Central housing of a 35.5 × 15 mm model servo, 50,000 a year. x from its middle toward the output, z from the servo's underside.

- Cover joins at z 1.6, upper case at z 16.2. Four 1.6 mm screws pass at x ±15.9, y ±5.65.
- Motor 12 × 12 mm at x −9.1, front at z 13.1 with a 0.9 mm chamfer round its edge, boss 3.5 × 1 mm; pinion above to z 15.6. A 4 mm wide key reaches 7 mm from its axis toward the output, z 2 to 4.6.
- Potentiometer 9 × 9 × 4 mm at x 7, top at z 13.1, 3.4 mm pilot, 2 mm shaft upward; ear for a 1.6 mm screw at x 13.2.
- Circuit board, top at z 3.2, pressed up by foam.
- Gear pins: 1.5 mm at x −2.3, foot z 12.7; 1.0 mm at x −9.6, foot z 16.4.
- A 12.18 mm wheel turns on the thicker pin, underside z 14.5. The thinner pin's gear rests at z 18.2; its 11.8 mm wheel hangs down to z 16, with a hollow 4.6 mm wide up to z 16.9 and 3.3 mm above that.
- Bearing 4 × 7 × 2 at x 7, underside z 17.1, loaded with 93 N.
- Three-wire lead leaves through the rear wall, at the output end, in a rubber bush, 5.6 × 4.25 mm.

Parts load from above and below, so the housing is a tube with a 1.2 mm deck across it, moulded in PA6-GF30 and cored from both sides. Below the deck the walls are 1 mm thick at the lower edge and thicken upward with 0.6° of draft.

The motor's boss centres in the deck. The cradle can therefore be 0.1 mm clear all round for glue, with a slot for the key.

The thin pin stands only 0.5 mm from the motor's axis, so it can't go into the deck. A turret bridges the pinion, open toward the first wheel, and holds the pin 1.8 mm deep. The thick pin also sits 1.8 mm deep, and its socket's mouth is a thrust pad raised 0.2 mm.

A hollow 4 mm boss carries the bearing and lets the potentiometer's shaft through. Ribs beside the potentiometer key it and end at z 3.2 as ledges for the board. The screw holes are cored from both ends and meet at a 1.75 mm waist. The bush slides into a notch open at the lower seam.

The model, in CadQuery:

```python
"""Middle case."""

from math import radians, tan
import cadquery as cq

CASE_L = 35.5
CASE_W = 15
CORNER_R = 1
WALL = 1
DRAFT = 0.6
COVER_Z = 1.6  # seam of bottom cover and middle case
SEAM_Z = 16.2  # seam of middle case and top case
SEAM_BREAK = 0.1  # the broken edge that shows at each seam
LIP_T, LIP_H, LIP_PLAY, LIP_DRAFT = 0.7, 0.6, 0.05, 3  # locating lips in both seams
SCREW_X, SCREW_Y = 15.9, 5.65  # case screws
POST_R = 1.7  # corner posts round them
LEAD_IN, PIN_LEAD_IN = 0.3, 0.1  # chamfers at seats, and at the small holes
MESH_4 = (0.55, 12, 21, 9.3, 0.25, 8.06, 12.56)  # third gear to output gear
MESH_3 = (0.35, 8, 33, 7.3, 0.45, 3.73, 12.16)  # second gear to third
MESH_1 = (0.2, 8, 60, 6.8, 0.75, 2.19, 12.18)  # motor to first gear
OUTPUT_X = 7
MIDDLE_X = OUTPUT_X - MESH_4[3]  # pin of the first and third gear
FRONT_X = MIDDLE_X - MESH_3[3]  # pin of the second gear
MOTOR_X = MIDDLE_X - MESH_1[3]
PIN_PRESS = 0.01
MIDDLE_PIN_D = 1.5
MIDDLE_PIN_Z = 12.7
FRONT_PIN_D = 1
FRONT_PIN_Z = 16.4
WHEEL_GAP, TIP_GAP = 0.5, 0.15  # between wheels that overlap, as they rest on their thrust faces; round a wheel's tips
DECK_Z, DECK_T, THRUST_H = 13.1, 1.2, 0.2
DECK_TOP = DECK_Z + DECK_T
FIRST_Z, FIRST_FACE = DECK_TOP + THRUST_H, 1
SECOND_Z = FIRST_Z + FIRST_FACE + WHEEL_GAP
OUTPUT_WHEEL_Z = 17.1
TURRET_R, TURRET_FOOT_R, TURRET_ROOM_Z, TURRET_TOP = 2.1, 3.4, 15.8, 16.6  # the bridge over the motor pinion
FRONT_SOCKET_R, MIDDLE_SOCKET_R, FRONT_SOCKET_TOP = 1.4, 1.8, 18.2
LIP_GAP_XS = (FRONT_X - 2.6, MIDDLE_X + 3.2)  # the middle case's lip is left out beside the first and second wheel
LOWER_BEARING, LOWER_BEARING_Z = (4, 7, 2), OUTPUT_WHEEL_Z
POT_SCREW = (1.6, 0.5, 4, 2.8, 0.7)
PILOT = 0.85  # pilot holes in filled nylon, times the screw's diameter
SCREW_CLEAR = 1.75
MOTOR_D = 12
MOTOR_EDGE = 0.9
MOTOR_BOSS_D = 3.5
GLUE_GAP = 0.1  # the boss centres the motor, and glue fills the cradle
MOTOR_KEY_W = 4
MOTOR_KEY_Z = 2
MOTOR_KEY_H = 2.6
CRADLE_Z, CRADLE_WALL, RIB_T = 2.4, 1.3, 0.9
CRADLE_X = MOTOR_X + MOTOR_D / 2 + CRADLE_WALL
POT_W, POT_H, POT_PILOT_D, POT_PILOT_H = 9, 4, 3.4, 0.8
POT_SHAFT_D = 2
POT_EAR_X, POT_EAR_T, POT_EAR_R = 6.2, 0.8, 1.6
POT_Z = DECK_Z - POT_H
BOARD_T = 0.8
BOARD_Z = 2.4
BOARD_TOP = BOARD_Z + BOARD_T
LEDGE_XS = (OUTPUT_X - 3.5, OUTPUT_X + 3.5)  # ribs that key the potentiometer and end as the board's ledges
NOTCH_W, NOTCH_H, NOTCH_ANGLE = 5.6, 3.9, 88
SLOPE = tan(radians(DRAFT))
FOOT_INSET = (SEAM_Z - COVER_Z) * SLOPE  # the middle case narrows by this toward the cover
SCREW_PLACES = [(sx * SCREW_X, sy * SCREW_Y) for sx in (-1, 1) for sy in (-1, 1)]
REAR_WALL_X = CASE_L / 2 - FOOT_INSET - WALL  # inside, at the lead


def level(z, x=0.0):
    return cq.Workplane("XY", origin=(x, 0, z))


def rounded_rect(z, length, width, r):
    return level(z).placeSketch(cq.Sketch().rect(length, width).vertices().fillet(r))


def trapezoid(x, z, width, height, angle):
    """An upright trapezoid across the case, its long side at the height z."""
    half, top_half = width / 2, width / 2 - height / tan(radians(angle))
    return (
        cq.Workplane("YZ", origin=(x, 0, z))
        .polyline([(-half, 0), (half, 0), (top_half, height), (-top_half, height)])
        .close()
    )


def inside_walls(bottom, top, inset, post_r, draft=DRAFT):
    """What lies inside the case walls and round the four screw posts; it narrows upward."""
    height = top - bottom
    growth = height * tan(radians(draft))
    length, width = CASE_L - 2 * inset, CASE_W - 2 * inset
    room = (
        level(bottom)
        .rect(length, width)
        .workplane(offset=height)
        .rect(length - 2 * growth, width - 2 * growth)
        .loft(ruled=True)
    )
    # Each post is drawn at its wide end
    wide_r = max(post_r, post_r + growth)
    wide_z, way = (top, -height) if draft > 0 else (bottom, height)
    post = rounded_rect(wide_z, 4 + 2 * wide_r, 4 + 2 * wide_r, wide_r).extrude(way, taper=abs(draft))
    for sx in (-1, 1):
        for sy in (-1, 1):
            room = room.cut(post.translate((sx * (SCREW_X + 2), sy * (SCREW_Y + 2), 0)))
    return room


def turned(points, x=0.0, y=0.0):
    """The solid of a half section of (radius, z) points, about the upright through x, y."""
    return (
        cq.Workplane("XZ", origin=(x, y, 0))
        .polyline(points)
        .close()
        .revolve(360, (0, 0, 0), (0, 1, 0))
    )


def blind_hole(d, mouth, end, x=0.0, y=0.0, lead=LEAD_IN):
    """A hole from the height mouth to the height end, with a lead-in."""
    way = 1 if end > mouth else -1
    return turned([(0, mouth), (d / 2 + lead, mouth), (d / 2, mouth + way * lead), (d / 2, end), (0, end)], x, y)


def middle_case_room():
    """The room under the deck, less the ribs and bosses that stand in it."""
    room = inside_walls(COVER_Z, DECK_Z, FOOT_INSET + WALL, POST_R)
    # Motor cradle, the rib opposite, and the boss under the middle pin
    room = room.cut(
        level(DECK_Z)
        .polyline([(MOTOR_X - 3, -7), (CRADLE_X - 4.1, -7), (CRADLE_X, -3.1), (CRADLE_X, 3.1), (CRADLE_X - 4.1, 7), (MOTOR_X - 3, 7)])
        .close()
        .extrude(CRADLE_Z - DECK_Z, taper=DRAFT)
    )
    room = room.cut(
        level(DECK_Z, -CASE_L / 2)
        .rect(CASE_L / 2 + MOTOR_X - MOTOR_D / 2 + 1, RIB_T + 0.2, centered=(False, True))
        .extrude(CRADLE_Z - DECK_Z, taper=DRAFT)
    )
    room = room.cut(
        level(MIDDLE_PIN_Z - WALL, MIDDLE_X).circle(MIDDLE_SOCKET_R).extrude(DECK_Z - MIDDLE_PIN_Z + WALL)
    )
    seat_r, edge = MOTOR_D / 2 + GLUE_GAP, MOTOR_EDGE
    room = room.union(turned([(0, DECK_Z), (seat_r - edge, DECK_Z), (seat_r, DECK_Z - edge), (seat_r + (DECK_Z - edge - CRADLE_Z) * SLOPE, CRADLE_Z), (0, CRADLE_Z)], MOTOR_X))
    # Slot for the motor's key; it opens downward as a lead-in
    room = room.union(
        trapezoid(MOTOR_X, CRADLE_Z, MOTOR_KEY_W + 2 * LEAD_IN, MOTOR_KEY_Z + MOTOR_KEY_H + LEAD_IN - CRADLE_Z, 84)
        .extrude(CRADLE_X - MOTOR_X)
    )
    # Ribs that key the potentiometer and end as ledges for the board
    room = room.cut(
        level(DECK_Z)
        .pushPoints([(x, side * (POT_W / 2 + 0.05 + 1.5)) for x in LEDGE_XS for side in (-1, 1)])
        .rect(RIB_T + 0.2, 3)
        .extrude(BOARD_TOP - DECK_Z, taper=DRAFT)
    )
    # Boss for the potentiometer's screw, tied to the rear wall
    ear = level(DECK_Z, OUTPUT_X + POT_EAR_X)
    room = room.cut(ear.circle(POT_EAR_R).extrude(POT_EAR_T - POT_H, taper=DRAFT))
    ear = level(DECK_Z, OUTPUT_X + POT_EAR_X)
    return room.cut(
        ear.rect(CASE_L / 2 - OUTPUT_X - POT_EAR_X, RIB_T, centered=(False, True))
        .extrude(POT_EAR_T - POT_H, taper=DRAFT)
    )


def pinion_room():
    """The seat of the motor's boss, and the room above it under the turret."""
    seat_r = MOTOR_BOSS_D / 2
    return turned([(0, DECK_Z), (seat_r + 0.2, DECK_Z), (seat_r, DECK_Z + 0.2), (seat_r, DECK_TOP), (MESH_1[5] / 2 + 0.25, TURRET_ROOM_Z), (0, TURRET_ROOM_Z)], MOTOR_X)


boss_r, boss_top = LOWER_BEARING[0] / 2, LOWER_BEARING_Z + LOWER_BEARING[2]
case = (
    rounded_rect(SEAM_Z, CASE_L, CASE_W, CORNER_R)
    .extrude(COVER_Z - SEAM_Z, taper=DRAFT)
    .faces("<Z")
    .edges()
    .chamfer(SEAM_BREAK)
)
case = case.cut(middle_case_room())
# Lip for the top case, and the deck inside it
case = case.union(inside_walls(SEAM_Z, SEAM_Z + LIP_H, WALL + LIP_PLAY, POST_R + LIP_PLAY, LIP_DRAFT))
case = case.cut(inside_walls(DECK_TOP, SEAM_Z + 1, WALL + LIP_T, POST_R + LIP_T - 0.2, -DRAFT))
# Lip and walls make way for the first and second wheel
gap_x, gap_l = sum(LIP_GAP_XS) / 2, LIP_GAP_XS[1] - LIP_GAP_XS[0]
case = case.cut(level(SEAM_Z, gap_x).rect(gap_l, CASE_W).extrude(LIP_H))
gap_growth = 2 * (SEAM_Z - DECK_TOP) * SLOPE
case = case.cut(
    level(SEAM_Z, gap_x)
    .rect(gap_l + gap_growth, MESH_1[6] + 3 * TIP_GAP + gap_growth)
    .extrude(DECK_TOP - SEAM_Z, taper=DRAFT)
)
# Turret over the motor pinion, open toward the first gear; it carries the front pin
case = case.union(turned([(0, DECK_TOP), (TURRET_FOOT_R, DECK_TOP), (TURRET_R, SECOND_Z - 0.3), (TURRET_R, TURRET_TOP), (FRONT_SOCKET_R, TURRET_TOP), (FRONT_SOCKET_R, FRONT_SOCKET_TOP), (0, FRONT_SOCKET_TOP)], FRONT_X))
case = case.cut(level(DECK_TOP, MIDDLE_X).circle(MESH_1[6] / 2 + TIP_GAP).extrude(FRONT_SOCKET_TOP - DECK_TOP))
case = case.cut(pinion_room())
case = case.cut(blind_hole(FRONT_PIN_D - PIN_PRESS, FRONT_SOCKET_TOP, FRONT_PIN_Z, FRONT_X, lead=PIN_LEAD_IN))
# Thrust pad and socket of the middle pin
case = case.union(level(DECK_TOP, MIDDLE_X).circle(MIDDLE_SOCKET_R).extrude(THRUST_H))
case = case.cut(blind_hole(MIDDLE_PIN_D - PIN_PRESS, FIRST_Z, MIDDLE_PIN_Z, MIDDLE_X, lead=PIN_LEAD_IN))
# Boss of the lower bearing; the potentiometer's pilot and shaft enter it from below
case = case.union(turned([(0, DECK_TOP), (boss_r + 0.95, DECK_TOP), (boss_r + 0.45, LOWER_BEARING_Z), (boss_r, LOWER_BEARING_Z), (boss_r, boss_top - LEAD_IN), (boss_r - LEAD_IN, boss_top), (0, boss_top)], OUTPUT_X))
case = case.cut(blind_hole(POT_PILOT_D + 0.04, DECK_Z, DECK_Z + POT_PILOT_H + 0.1, OUTPUT_X))
case = case.cut(turned([(0, DECK_Z), (POT_SHAFT_D / 2 + 0.18, DECK_Z), (POT_SHAFT_D / 2 + 0.11, boss_top), (0, boss_top)], OUTPUT_X))
case = case.cut(blind_hole(PILOT * POT_SCREW[0], POT_Z + POT_EAR_T, POT_Z + POT_SCREW[2] + 0.5, OUTPUT_X + POT_EAR_X, lead=PIN_LEAD_IN))
# Screw holes, cored from both ends
waist_r, waist_z = SCREW_CLEAR / 2, (COVER_Z + SEAM_Z) / 2
for x, y in SCREW_PLACES:
    case = case.cut(turned([(0, COVER_Z), (waist_r + FOOT_INSET / 2, COVER_Z), (waist_r, waist_z), (waist_r + FOOT_INSET / 2, SEAM_Z), (0, SEAM_Z)], x, y))
# Notch for the lead bush
case = case.cut(trapezoid(REAR_WALL_X - 0.5, COVER_Z, NOTCH_W, NOTCH_H, NOTCH_ANGLE).extrude(2 * WALL))

result = case
```
